Behind each track idler of a small crawler, a coil spring pushes the idler's fork forward. Design the seat between spring and fork. The spring is 68 mm outside, of 13 mm wire, and presses with 6.1 kN as fitted and 9.6 kN at full recoil. The fork ends in a flat steel plate, 76 mm wide but only 42 high, centred on the spring. An M16 tie rod stands out of the plate along the spring's axis, and its nut, 24 mm across flats, tightens against the seat inside the spring. Guides to the left and right stand 78 mm apart. Mud and water reach it. The yearly need is 120.

The spring is taller than the plate behind it, so the seat must carry the coil where it overhangs. I turn a C45 disc 68 mm across, the spring's own diameter, and 6 mm thick. About 80 degrees of the coil lies above the plate's edge, which is 2.1 kN at full recoil on a lever of some 4 mm. On a section 53 mm wide and 6 thick that bends the disc with about 29 MPa, which is low for this steel.

A pilot 41 mm across and 8 high enters the spring's 42 mm bore and keeps it centred with 0.5 mm of play a side. The nut bears on the pilot's end and clamps the seat to the plate. A 16.5 mm hole passes the rod. The pilot's rim has a 1.5 mm chamfer, so that the spring finds it during assembly. The part is turned and parted off from bar, then faced and zinc-plated.

The part in build123d (millimetres):

```python
"""Spring seat."""

from build123d import *

SPRING_D = 68
SPRING_WIRE = 13
SEAT_T = 6
SEAT_PILOT = 8


def ease(corners):
    """Rounds (x, y, r) and chamfers (x, y, -c) the corners of the open sketch."""
    for x, y, size in (c for c in corners if len(c) == 3):
        corner = vertices().sort_by_distance((x, y, 0))[0]
        fillet(corner, size) if size > 0 else chamfer(corner, -size)


def outline(*corners):
    with BuildSketch() as sketch:
        Polygon(*[c[:2] for c in corners], align=None)
        ease(corners)
    return sketch.sketch


def profile(*corners):
    """Half a turned section through (radius, z) corners."""
    return Plane.XZ * outline(*corners)


SPRING_PILOT_R, ROD_HOLE_R = SPRING_D / 2 - SPRING_WIRE - 0.5, 8.25

with BuildPart() as part:
    revolve(profile((ROD_HOLE_R, -SEAT_T, -0.5), (SPRING_D / 2, -SEAT_T, -1), (SPRING_D / 2, 0), (SPRING_PILOT_R, 0), (SPRING_PILOT_R, SEAT_PILOT, -1.5), (ROD_HOLE_R, SEAT_PILOT, -0.5)), Axis.Z)

result = part.part
```
